A control drawer slides out of the end of a rail cart. Its lid has a single screw at the front, so something fixed must keep the rest of the lid from lifting and rattling over rail joints. Please design that piece; one goes on each side.

Take the lid's top edge at the drawer's side as datum. Two upright posts stand with their faces 14 mm outboard, and there is a clear gap of 320 mm between them along the drawer. Their wall is 5 mm of mild steel. Stringers pass 36 mm above the lid, with cables in the space between, so keep below 12 mm.

The lid weighs about 3 kg and must slide freely. The posts are welded and may sit a millimetre out. 80 a year.

The load is only some 30 N if the lid jumps at 1 g, so reach and weldability matter more than strength. A piece of rolled angle, 40 x 40 x 4 mm in S235, does both jobs.

One leg lies over the lid and the other hangs down in line with the posts' walls, so the ends butt against the posts and weld there. Starting 18 mm outboard, the 40 mm leg covers the lid by 22 mm. A 20 mm leg would catch only 2 mm, which a post slightly out of place could use up.

It is set 2 mm above the lid, so the lid doesn't rub on the steel, and its top is then 6 mm up, clear of the cables. With the gap left empty, the lid could lift those 2 mm at the back and rattle. So after painting, a strip of felt 20 mm wide is stuck under the leg, along its free edge. It is as thick as the gap measured with the drawer in, nominally 2 mm, and the lid slides along it.

The rail is 317 mm long, 3 mm less than the gap between the posts: with both posts a millimetre inward the gap is only 318 mm, and a rail of the full 320 mm won't go in. Centre it; the welds then fill 0.5 to 2.5 mm at each end. Two square saw cuts finish it, and the same piece fits both sides.

CAD program (CadQuery, mm):

```python
"""Drawer rail. Rolled angle; its root radius of 6 is left off

The origin is the angle's outer corner at mid-length, 18 outboard of the lid's top edge and 6 above it.
x runs inward over the lid, y down the hanging leg, and z along the drawer.
The felt that is stuck under the leg over the lid is left off.
"""

import cadquery as cq

deck_length = 5200
deck_lip = 4
end_face = deck_length / 2 - deck_lip
end_t = 12
frame_end = end_face - end_t
box_face = -2564
box_depth = 400
box_back = box_face + box_depth
post_depth = 50
post_ys = (-frame_end + post_depth / 2, box_back - post_depth / 2)
rail_leg = 40
rail_wall = 4
rail_end_gap = 1.5  # filled by the weld at each end; either post may stand a millimetre inward
rail_length = post_ys[1] - post_ys[0] - post_depth - 2 * rail_end_gap

outline = [(0, 0), (rail_leg, 0), (rail_leg, rail_wall), (rail_wall, rail_wall), (rail_wall, rail_leg), (0, rail_leg)]
rail = cq.Workplane("XY").polyline(outline).close().extrude(rail_length / 2, both=True)

result = rail
```
